- Outer face of the lower half of a camera drone's pod. A load-bearing wall of glass cloth and foam is laid wet into it and bonds all over; this piece gives that wall its shape and carries no flight load.
- Datum: centre of the nose's front face, at the level where upper and lower halves meet.
- Half width 130 at the nose, 153 at 600 aft, 76 at the tail, 1,390 aft. Depth 143, 185 and 76 there.
- Leave open: landing cushion, 190 wide, 560 to 850 aft; engine bay, 176 wide, 899 to 1,112 aft; an air inlet in each flank, 830 to 999 aft, from the top edge to 65 down.
- A firewall stands inside at 890 to 896.
- Two launch hooks, 6 thick and 22 long, pass through at 89 each side, 534 aft.
- Panel fittings of 16 mm in the flanks: ignition switch (left) and safety plug (right), 670 aft and 51 down; service socket (left) and fuel filler (right), 235 aft and 145 down. The filler sits in a grommet for a 19 mm hole.
- The tank's vent needs an 8 mm hole in the belly's middle, 440 aft.
- Six M4 screws hold the engine bay's panel: at 50 each side, 879 aft, and at 97 each side, 970 and 1,085 aft.
- Rain, −20 to +40 °C, petrol drips.
- 60 a year; no budget for laminating moulds.

The piece is a lasting mould skin, so it should be thin, smooth and cheap to shape. At 60 a year I form it from 0.5 mm polycarbonate sheet over one tool. The deep draw leaves about 0.3 mm, which is enough because the bonded wall carries the loads. The sides lean 1° so that the face comes off its tool.

The openings are routed afterwards. Cushion and engine bay get separate openings, with 49 mm of closed belly between them, so the firewall stands on an unbroken wall. The hook slots are 9 × 26, which leaves 1.5 beside each hook and 2 at its ends. Six slots near the tail let air to the motor, and a 5 mm hole drains the belly at its lowest point.

Petrol crazes polycarbonate. Two-pack epoxy therefore seals the outside and every cut edge, and the wet-laid wall covers the inside.

The model, in CadQuery:

```python
"""Lower shell. x runs to the left, y aft and z up; the datum lies at (0, 0, 465). Two-pack epoxy seals its outside and all cut edges against petrol, and the sandwich covers its inside."""

import math
import cadquery as cq

GLUE, BUTT = 0.15, 0.08  # a bond line, and half of a butt seam between two skins
CLEAR = {2.5: 2.9, 3: 3.4, 4: 4.5, 5: 5.5, 6: 6.6}  # clearance holes
POD_ROWS = [(0, 130, 322, 572, 3, 2.3), (150, 143, 297, 606, 3.2, 2.9), (370, 151, 281, 636, 3.6, 3.5), (600, 153, 280, 644, 3.8, 3.8),
            (850, 151, 294, 630, 3.6, 3.8), (1080, 141, 330, 602, 3.2, 3.3), (1280, 108, 364, 568, 2.6, 2.7), (1390, 76, 389, 541, 2, 2)]
POD_END = POD_ROWS[-1][0]
MID = 465  # the shells' parting, and the thrust line
POD_FACE = 0.3
POD_LEAN = math.tan(math.radians(1))
MOTOR_VENT, MOTOR_VENTS_X, MOTOR_VENT_Y = (60, 7), (28, 42, 56), 1275  # fresh air for the motor and its controller
TAIL_VENT, TAIL_VENT_D = (1260, 445), 10  # y and z of the round vent in each flank of the motor bay
DRAIN_D, DRAIN_Y = 5, 500  # at the belly's lowest point
BELLY_HATCH = (105, 550, 1125)
BELLY_SPLIT = 860  # ahead of the firewall the belly's hatch is the cushion's cover, behind it the engine's panel
BELLY_COVER = (*BELLY_HATCH[:2], BELLY_SPLIT)
PANEL_OPENING = (88, 899, 1112)
PANEL_SCREWS_AT = [(50, 879), (97, 970), (97, 1085)]
HATCH_R = 20
COVER_LAP = 10
INLET_Y = (830, 985)
INLET_Z = (402, 481)
INLET_WALL = 2
INLET_LIP = 14
SIDE_PORT, CHINE_PORT, PORT_D = (670, 414), (235, 320), 16  # y and z of the ignition switch and safety plug, and of the service socket and filler
BREATHER_Y = 440
BREATHER_HOLE = 8
FILLER_HOLE = 19
HOOK_X = 89
HOOK_T = 6
HOOK_LONG = 22
LATCH_Y = 545


def flip(v):
    return cq.Vector(-v.x, v.y, v.z)


def rounds(*places):
    """Left, then right places of a piece that is symmetric about its XZ plane."""
    return [*places, *((flip(p), flip(normal)) for p, normal in places)]


def solve(f, low, high):
    """Where f changes its sign between low and high."""
    sign = f(low) > 0
    for _ in range(36):
        middle = (low + high) / 2
        low, high = (middle, high) if (f(middle) > 0) == sign else (low, middle)
    return low


def smooth(rows, s):
    """The row at s, on smooth curves through rows that are sorted by their first size."""
    k = min(max(sum(r[0] <= s for r in rows) - 1, 0), len(rows) - 2)
    a, b, before, after = rows[k], rows[k + 1], rows[max(k - 1, 0)], rows[min(k + 2, len(rows) - 1)]
    h = b[0] - a[0]
    t = (s - a[0]) / h
    return [(1 + 2 * t) * (1 - t) ** 2 * a[i] + t * (1 - t) ** 2 * h * (b[i] - before[i]) / (b[0] - before[0]) + t * t * (3 - 2 * t) * b[i] + t * t * (t - 1) * h * (after[i] - a[i]) / (after[0] - a[0]) for i in range(1, len(a))]


def bore(d, z0, z1, place):
    point, normal = place
    return cq.Solid.makeCylinder(d / 2, z1 - z0, point + normal * z0, normal)


def sides(x, *rest):
    return [(-x, *rest), (x, *rest)]


def arch(y, half, base, high, full, lean=0.0, count=16):
    """Half a superellipse across y, from +x to -x; it hangs down where high is negative."""
    angles = [k * math.pi / 400 for k in range(401)]
    rise = [math.sin(a) ** (2 / full) if 0 < k < 400 else 0 for k, a in enumerate(angles)]
    fine = [((half - lean * abs(high) * r) * math.copysign(abs(math.cos(a)) ** (2 / full), math.cos(a)) * (k != 200), base + high * r) for k, (a, r) in enumerate(zip(angles, rise))]
    run = [0]
    for a, b in zip(fine, fine[1:]):
        run.append(run[-1] + math.dist(a, b))
    along = [(sum(r <= s for r in run) - 1, s) for s in (run[-1] * k / count for k in range(1, count))]
    points = [fine[0], *([p + (q - p) * (s - run[i]) / (run[i + 1] - run[i]) for p, q in zip(fine[i], fine[i + 1])] for i, s in along), fine[-1]]
    ends = [cq.Vector(-lean, 0, k * math.copysign(1, high)).normalized() * (run[-1] / count) for k in (1, -1)]
    return cq.Edge.makeSpline([cq.Vector(x, y, z) for x, z in points], tangents=ends, parameters=list(range(count + 1)), scale=False)


def band(outer, inner):
    """The closed section of a wall between two curves."""
    return cq.Wire.assembleEdges([
        outer,
        cq.Edge.makeLine(outer.endPoint(), inner.endPoint()),
        inner,
        cq.Edge.makeLine(inner.startPoint(), outer.startPoint()),
    ])


def pod_size(y, side, off=0.0):
    """Half width, height from the parting and fullness of the upper (1) or lower (-1) half, off outside the skin."""
    half, belly, crown, above, below = smooth(POD_ROWS, y)
    return (half + off, crown - MID + off, above) if side > 0 else (half + off, MID - belly + off, below)


def pod_arch(y, side, off=0.0, seam=0.0):
    half, high, full = pod_size(y, side, off)
    return arch(y, half, MID + side * seam, side * (high - seam), full, POD_LEAN)


def pod_x(y, z):
    half, high, full = pod_size(y, 1 if z > MID else -1)
    r = min(abs(z - MID) / high, 1)
    return (half - POD_LEAN * high * r) * (1 - r ** full) ** (1 / full)


def pod_z(x, y, side):
    top = MID + side * pod_size(y, side)[1]
    return solve(lambda z: pod_x(y, z) - abs(x), MID + side * 0.01, top) if x else top


def stations(y0, y1, step=80):
    count = max(round((y1 - y0) / step), 3)
    return [y0 + (y1 - y0) * k / count for k in range(count + 1)]


def pod_wall(side, outer, inner):
    return cq.Solid.makeLoft([band(pod_arch(y, side, outer, BUTT), pod_arch(y, side, inner, BUTT)) for y in stations(GLUE, POD_END - GLUE)])


def on_crown(y, side):
    """The point on the crown (1) or belly (-1), and its normal outwards."""
    slope = (pod_z(0, y + 1, side) - pod_z(0, y - 1, side)) / 2
    return cq.Vector(0, y, pod_z(0, y, side)), cq.Vector(0, -slope, 1).normalized() * side


def on_flank(y, z):
    """The point on the left flank, and its normal outwards."""
    normal = cq.Vector(2, pod_x(y - 1, z) - pod_x(y + 1, z), pod_x(y, z - 1) - pod_x(y, z + 1))
    return cq.Vector(pod_x(y, z), y, z), normal.normalized()


def on_shoulder(x, y, side=1):
    """The point on the upper (1) or lower (-1) shell, and its normal outwards."""
    normal = cq.Vector(pod_z(x - 1, y, side) - pod_z(x + 1, y, side), pod_z(x, y - 1, side) - pod_z(x, y + 1, side), 2)
    return cq.Vector(x, y, pod_z(x, y, side)), normal.normalized() * side


def hatch_opening(hatch, r, grow=0.0):
    half, y0, y1 = hatch
    return (
        cq.Workplane("XY")
        .center(0, (y0 + y1) / 2)
        .rect(2 * (half + grow), y1 - y0 + 2 * grow)
        .extrude(2 * MID)
        .edges("|Z")
        .fillet(r + grow)
    )


def inlet_opening(grow=0.0):
    """The side inlet, seen along x."""
    y0, y1 = INLET_Y[0] - grow, INLET_Y[1] + INLET_LIP + grow
    z0, z1 = INLET_Z[0] - INLET_WALL - grow, INLET_Z[1] + INLET_WALL + grow
    return (
        cq.Workplane("YZ")
        .center((y0 + y1) / 2, (z0 + z1) / 2)
        .rect(y1 - y0, z1 - z0)
        .extrude(200, both=True)
        .edges("|X")
        .fillet(4 + grow)
    )


PORTS, BREATHER_AT = rounds(on_flank(*SIDE_PORT), on_flank(*CHINE_PORT)), on_crown(BREATHER_Y, -1)
TAIL_VENTS, DRAIN_AT = rounds(on_flank(*TAIL_VENT)), on_crown(DRAIN_Y, -1)
PORT_HOLES = [PORT_D + 0.2] * 3 + [FILLER_HOLE]
PANEL_SCREWS = [on_shoulder(k * x, y, -1) for x, y in PANEL_SCREWS_AT for k in (-1, 1)]


def motor_vents():
    return (
        cq.Workplane("XY")
        .pushPoints([p for x in MOTOR_VENTS_X for p in sides(x, MOTOR_VENT_Y)])
        .slot2D(*MOTOR_VENT, 90)
        .extrude(2 * MID)
    )


def hook_slots():
    return (
        cq.Workplane("XY")
        .pushPoints(sides(HOOK_X, LATCH_Y - HOOK_LONG / 2))
        .rect(HOOK_T + 3, HOOK_LONG + 4)
        .extrude(2 * MID)
        .edges("|Z")
        .fillet(3.5)
    )


def lower_holes():
    return [*zip(PORTS, PORT_HOLES), *((vent, TAIL_VENT_D) for vent in TAIL_VENTS), (BREATHER_AT, BREATHER_HOLE), (DRAIN_AT, DRAIN_D), *((screw, CLEAR[4]) for screw in PANEL_SCREWS)]


layer = pod_wall(-1, 0, -POD_FACE)

shell = (
    cq.Workplane(obj=layer)
    .cut(hatch_opening(BELLY_COVER, HATCH_R, -COVER_LAP))
    .cut(hatch_opening(PANEL_OPENING, 10))
    .cut(hook_slots())
    .cut(motor_vents())
    .cut(inlet_opening(GLUE))
)
for place, d in lower_holes():
    shell = shell.cut(bore(d, -8, 4, place))

result = shell
```
